This gear turns the drive axle in a toy robot's foot. Datum: the end face of the collar on the axle.
- Axle: 2 mm, knurled for 3 mm from 0.3 mm beyond the collar, which is 2.6 mm across.
- Driven at 3.6 to 1 by a 10-tooth pinion, module 0.5, 20 degrees, shifted out by 0.45 module, 11.5 mm away. Its teeth reach from 0 to 3.9 mm.
- On the pinion's shaft, from 3.9 mm up, sits a wheel of 18.55 mm diameter that overlaps this gear.
- The case's floor lies 0.1 mm below the datum, and its wall leaves a bore of 19.4 mm.
- 25 N mm in play, 70 N mm when the motor stalls, at up to 185 rpm.
- Needed: 200,000 a year, two for each robot.

3.6 to 1 on ten teeth makes 36. At the standard centre distance the gear is shifted in by as much as the pinion is shifted out, which gives 18.55 mm over the tips.

The overlapping wheel decides the rest. It comes within 2.2 mm of the axle's centre, so there is no room for a hub on that side. The hub goes underneath: 4.8 mm across and only 0.3 mm high. It seats on the collar, and lifts the teeth 0.4 mm off the case's floor. The teeth are 3 mm wide and end 0.6 mm below the other wheel.

At stall the teeth carry 70 / 9 = 7.8 N. Shifted in, they are only 0.73 mm thick at the root. With the load at the tip, 1.1 mm further out, that makes 6 x 7.8 x 1.1 / (3 x 0.73²) = 32 MPa, about half the yield stress of moulded acetal, which stands it. At the bore the same torque makes 70 N at 1 mm radius. A smooth press fit would creep loose under that, so the 1.96 mm bore is pressed on the knurl.

CAD program (CadQuery, mm):

```python
"""Output gear. z = 0 is the underside of the teeth, 0.3 mm beyond the collar's end face; z points away from the collar."""

import math
import cadquery as cq


def polar(radius, angle):
    return radius * math.cos(math.radians(angle)), radius * math.sin(math.radians(angle))


MODULE, PRESSURE_ANGLE, SHIFT, BACKLASH = 0.5, 20, 0.45, 0.1
STAGES = [(8, 30), (10, 36), (10, 36)]  # 48.6 to 1
SHAFT_D = 2
PRESS = 0.04
GEAR_W = 3
GEAR_HUB_R = 2.4


def tip_radius(teeth):
    """Pinions are shifted out and their tips shortened; wheels are shifted in."""
    return MODULE * (teeth / 2 + (SHIFT + 0.7 if teeth < 17 else 1 - SHIFT))


def toothed(teeth):
    """The outline of an involute gear with a tooth on +x."""
    shift, angle, pitch = SHIFT if teeth < 17 else -SHIFT, math.radians(PRESSURE_ANGLE), MODULE * teeth / 2
    base, root, tip = pitch * math.cos(angle), pitch + MODULE * (shift - 1.25), tip_radius(teeth)
    involute = lambda a: math.tan(a) - a
    thick = MODULE * (math.pi / 2 + 2 * shift * math.tan(angle)) - BACKLASH * (0.2 if teeth < 17 else 0.8)
    half = lambda r: math.degrees(thick / 2 / pitch + involute(angle) - involute(math.acos(min(base / r, 1))))
    radii = (max(base, root), (max(base, root) + tip) / 2, tip)
    outline = cq.Workplane("XY")
    for k in range(teeth):
        middle = k * 360 / teeth
        rising, falling = ([polar(r, middle + way * half(r)) for r in radii] for way in (-1, 1))
        feet = [polar(root, middle + turn) for turn in (-half(root), half(root))]
        outline = outline.lineTo(*feet[0]) if k else outline.moveTo(*feet[0])
        if root < base:
            outline = outline.lineTo(*rising[0])
        outline = (
            outline.threePointArc(rising[1], rising[2])
            .lineTo(*falling[2])
            .threePointArc(falling[1], falling[0])
        )
        if root < base:
            outline = outline.lineTo(*feet[1])
    return outline.close()


bore = SHAFT_D - PRESS

collar = cq.Workplane("XY").workplane(offset=-0.3).circle(GEAR_HUB_R).extrude(0.3)

result = (
    toothed(STAGES[2][1])
    .extrude(GEAR_W)
    .union(collar)
    .faces("<Z")
    .workplane(origin=(0, 0, 0))
    .hole(bore)
)
```
